- Job: one of two equal halves that close the base joint of a robot arm. They hide its screws and continue the outside of the links.
- Datum: the end face of the turning link, measured along the joint axis toward the fixed column.
- Fixed core: Ø90 from 10 to 42 mm, where the column's Ø94 shoulder begins.
- Turning neck: Ø88.6 from 0 to 9.3 mm. It must run free under the band, and the turning link's Ø94 face must not rub.
- Fixing: one radial M2.5 thread per half, 13 mm from the datum; the two threads lie opposite each other. The button heads are Ø4.7 by 1.4 mm.
- No working load; people touch and lean on it. Dry indoor use.
- It comes off whenever the joint is serviced.
- 1,200 a year.

The step from Ø90 to Ø94 fixes the thickness at 2 mm. A constant wall on a half circle suits sheet, so I cut 5052-H32 by laser, roll it and anodise it. A turned ring would have to be split afterwards and would waste most of its stock.

The band is 41.5 mm wide and leaves 0.5 mm to the turning link. Over the neck its bore clears by 0.7 mm. Each end stops 0.1° short of the half circle, so the halves meet with a gap of about 0.16 mm and do not hold each other off the core.

The screw sits in a milled oval of 12 by 5.6 mm, long round the band. It is 1.2 mm deep at the middle and leaves 0.8 mm under the head. The 1.4 mm head therefore stands 0.2 mm proud. A deeper recess would make it flush, but would leave only 0.6 mm to clamp.

The model, in FreeCAD:

```python
"""Band J1. z runs along the joint's axis toward the turning link, from the middle of the band's width; that link's end face, the datum, lies at z = 21.25."""

import FreeCAD as App
import Part
from FreeCAD import Vector

RL = 47  # outer radius at the large joints
BAND_WIDTH = 42
SEAM_GAP, BAND_SPLIT = 0.5, 0.1
OVAL, OVAL_Z, OVAL_FLOOR = (12, 5.6), -13, 0.8  # the recess of a band's screw
GEAR_R = 45
CLEARANCE = {2.5: 2.9}


def oval(floor, screw_z):
    """Four arcs, long in y."""
    half, wide, tip = OVAL[0] / 2, OVAL[1] / 2, 1.7
    flank = ((half - tip) ** 2 + wide ** 2 - tip ** 2) / (2 * (wide - tip))
    x, y = tip * (flank - wide) / (flank - tip), (half - tip) * flank / (flank - tip)
    points = [(x, -y), (wide, 0), (x, y), (0, half), (-x, y), (-wide, 0), (-x, -y), (0, -half), (x, -y)]
    points = [Vector(floor, v, screw_z - u) for u, v in points]
    return Part.Face(Part.Wire([Part.Arc(*points[k:k + 3]).toShape() for k in (0, 2, 4, 6)]))


r, t, width = RL, RL - GEAR_R, BAND_WIDTH - SEAM_GAP
screw_z = OVAL_Z + SEAM_GAP + width / 2
band_floor = r - t + OVAL_FLOOR

section = Part.Face(Part.makePolygon([
    Vector(r - t, 0, -width / 2),
    Vector(r, 0, -width / 2),
    Vector(r, 0, width / 2),
    Vector(r - t, 0, width / 2),
    Vector(r - t, 0, -width / 2),
]))
section.rotate(Vector(0, 0, 0), Vector(0, 0, 1), BAND_SPLIT - 90)
band = section.revolve(Vector(0, 0, 0), Vector(0, 0, 1), 180 - 2 * BAND_SPLIT)

recess = oval(band_floor, screw_z).extrude(Vector(t, 0, 0))
band_hole = Part.makeCylinder(CLEARANCE[2.5] / 2, OVAL_FLOOR + 0.6, Vector(r - t - 0.4, 0, screw_z), Vector(1, 0, 0))
band = band.cut(recess).cut(band_hole)

result = band
Part.show(result)
```
